- The measuring barrel of a reagent pump: 1 mm of piston travel must give 0.1 mL, up to 5 mL. Volume error after calibration is at most 1%.
- Datum: floor of a PTFE socket, 16 mm across and 16 mm deep, in which the barrel stands. At the socket's mouth a groove, 19.3 mm across and 2.5 mm high, holds a 16 × 2 mm O-ring.
- A nut with a 16.5 mm bore holds the barrel down through a second such ring, under a lip at 21.1 mm.
- The piston's PTFE seal touches 4 mm above its lower end. Four sprung fingers, which the barrel must keep shut, reach up to 15 mm. The piston lands on the floor and rises 50 mm.
- Users pull the piston out for cleaning and put it back by hand. Its nose is 10 mm across.
- A sleeve with 25.9 mm inside moves round the barrel.
- 2 bar in use; 100 N on the piston with the outlet blocked.
- pH 4 to 11, ethanol, steam at 121 °C. 10,000 a year.

An 11.3 mm bore has 100.3 mm², so 50 mm of stroke gives 5.01 mL. Held to H7, the bore varies by 0.018 mm, or 0.3% in area. At the upper limit each millimetre gives 0.6% too much. Calibration shifts every dose by the same volume: set at 5 mL, it would leave up to 24 µL at 1 mL, or 2.4%. It must therefore be set at 1 mL, which leaves up to 24 µL at 5 mL, or 0.5%.

Borosilicate glass resists the reagents and steam and can be polished to Ra 0.1, which a PTFE seal needs to run with little drag. Bead and funnel are tooled hot on heavy tube. After annealing, the bore is ground in one pass and polished.

The length is 72 mm. At full lift the piston's fingers reach 65 mm, and the straight bore ends at 66 mm, so they stay shut. The last 6 mm open to a 14.5 mm funnel, which forgives 2.2 mm of misplacement when the piston goes back.

The wall is 2.4 mm. At 2 bar the tension is highest at the bore, 0.2 × (16.1² + 11.3²) / (16.1² − 11.3²) = 0.6 MPa, and about 2.9 MPa if a blocked outlet raises 10 bar.

The 16.1 mm outside is a light press in the socket. The foot tapers by 0.5 mm over 1.5 mm to open the O-ring, and a 20 mm bead takes the nut's hold.

The model, in OpenSCAD:

```openscad
// Cylinder.

$fn = 96;

PRESS = 0.1;
SEAL_LEAD_IN = 0.5;
SOCKET_D = 16;
BORE = 11.3;
CYLINDER_H = 72;
FUNNEL_D = 14.5;
FUNNEL_H = 6;
// the block nut holds the glass down by this bead
BEAD_D = 20;
BEAD_Z = 16.5;
BEAD_H = 3;
TAPER_H = 1.5;  // leads the glass through the gland's O-ring

r = (SOCKET_D + PRESS) / 2;
bead = BEAD_D / 2;
top = BEAD_Z + BEAD_H;

rotate_extrude()
    polygon([
        [BORE / 2, 0],
        [r - SEAL_LEAD_IN, 0],
        [r, TAPER_H],
        [r, BEAD_Z],
        [bead, BEAD_Z],
        [bead, top],
        [r, top],
        [r, CYLINDER_H],
        [FUNNEL_D / 2, CYLINDER_H],
        [BORE / 2, CYLINDER_H - FUNNEL_H]
    ]);
```
